- Function: the oval core of a wave generator. It springs a thin ball bearing, and the toothed cup round it, into an oval.
- Datum: motor-side face, z toward the output.
- Bearing: bore 45.212 when round, 9.015 wide, from z = 0. Its cage, 50.7 to 55.9 across, reaches z = 8.7 and can walk out toward the output.
- Lift: 0.30 mm out and in, adjustable from 0.28 to 0.32 to suit each gear set.
- Hub: 26 mm barrel; the cam must float 0.2 mm on it in any direction.
- Coupling ring: 38 across, face at z = 11.55, with two lugs in line, 5.95 wide and 2 high, toward the cam.
- Thrust washer: 37 across, between z = 0 and 1.
- 4 N m, up to 5,600 rpm, greased.
- The shop can't grind ovals, and only grinds hardened steel.
- 5,000 a year.

An oval that can't be ground must be milled to its final size, so nothing may distort it afterward. I use 42CrMo4 bar that is already tempered, to about 30 HRC, which can still be turned and milled. It is turned round to 46.4 mm at the seat, and the oval is milled from that.

The middle grade has half-axes of 22.91 and 22.31 mm. Nine grades in steps of 0.005 mm cover the range of lift. All have the same girth, 0.01 mm over the bearing's bore on the mean diameter: a light press that leaves the thin bearing its running clearance.

A 48 mm shoulder stops the inner ring. Beyond it a 54 mm flange stands 1.3 mm from the cage and keeps it in.

The bore is 26.4 mm for the float. A recess, 38 × 1 mm, takes the washer. The lugs' pocket is 6 mm wide and 2.2 deep, and longer than the coupling ring, so its corner radii stay clear of the lugs.

CAD program (build123d, mm):

```python
"""Cam. The oval plug of the wave generator, long along x; its flange keeps the ball cage in. Origin: the motor-side face."""

import math
from build123d import *

EDGE = 0.3  # edge break
WAVE = 0.3
WAVE_BORE = 45.212
WAVE_W = 9.015
CAM_SEAT_D = WAVE_BORE + 0.01  # mean of the oval, k6 by its girth: a light press, which leaves the thin bearing free to run
CAM_BLANK_D = 46.4  # the round that the oval is cut from
CAM_SHOULDER_D, CAM_SHOULDER_H = 48, 10
CAM_FLANGE_D, CAM_T = 54, 11.5
CAM_FLOAT = 0.2  # the cam centres itself by this much on the hub
CAM_RECESS_D = 38
LUG_W = 6
POCKET_REACH, POCKET_H, SLOT_R = 21.2, 2.2, 1.5
WASHER_T = 1
HUB_D = 26


def broken(corners):
    """Corners (r, z), with ("C", chamfer) or ("R", radius) as a third item, as points (r, z, radius of the arc that ends there; + turns left)."""
    points = []
    for k, (r, z, *finish) in enumerate(corners):
        if not finish:
            points.append((r, z, 0))
            continue
        (kind, size), here = finish[0], Vector(r, z)
        back, on = ((Vector(corners[n % len(corners)][:2]) - here).normalized() for n in (k - 1, k + 1))
        leg = size if kind == "C" else size / math.tan(math.acos(back.dot(on)) / 2)
        start, end = here + back * leg, here + on * leg
        points += [(start.X, start.Y, 0), (end.X, end.Y, 0 if kind == "C" else math.copysign(size, on.cross(back).Z))]
    return points


def half_section(corners):
    """The sketch of a turned piece, in the XZ plane."""
    points = broken(corners)
    with BuildSketch() as sketch:
        with BuildLine():
            for start, (r, z, radius) in zip(points[-1:] + points, points):
                if radius:
                    RadiusArc(start[:2], (r, z), -radius)
                else:
                    Line(start[:2], (r, z))
        make_face()
    return Plane.XZ * sketch.sketch


def cam_section(seat_d):
    bore = HUB_D / 2 + CAM_FLOAT
    return [
        (CAM_RECESS_D / 2, 0, ("C", EDGE)),
        (seat_d / 2, 0),
        (seat_d / 2, WAVE_W),
        (CAM_SHOULDER_D / 2, WAVE_W),
        (CAM_SHOULDER_D / 2, CAM_SHOULDER_H),
        (CAM_FLANGE_D / 2, CAM_SHOULDER_H, ("C", EDGE)),
        (CAM_FLANGE_D / 2, CAM_T, ("C", EDGE)),
        (bore, CAM_T, ("C", EDGE)),
        (bore, WASHER_T, ("C", EDGE)),
        (CAM_RECESS_D / 2, WASHER_T),
    ]


with BuildPart() as cam:
    revolve(half_section(cam_section(CAM_BLANK_D)), Axis.Z)
    with BuildSketch():
        Circle(CAM_SHOULDER_D / 2)
        Ellipse(CAM_SEAT_D / 2 + WAVE, CAM_SEAT_D / 2 - WAVE, mode=Mode.SUBTRACT)
    extrude(amount=WAVE_W, mode=Mode.SUBTRACT)
    chamfer(cam.faces().sort_by(Axis.Z)[0].outer_wire().edges(), EDGE)
    with BuildSketch(Plane.XY.offset(CAM_T)):
        RectangleRounded(2 * POCKET_REACH, LUG_W, SLOT_R)
    extrude(amount=-POCKET_H, mode=Mode.SUBTRACT)

result = cam.part
```
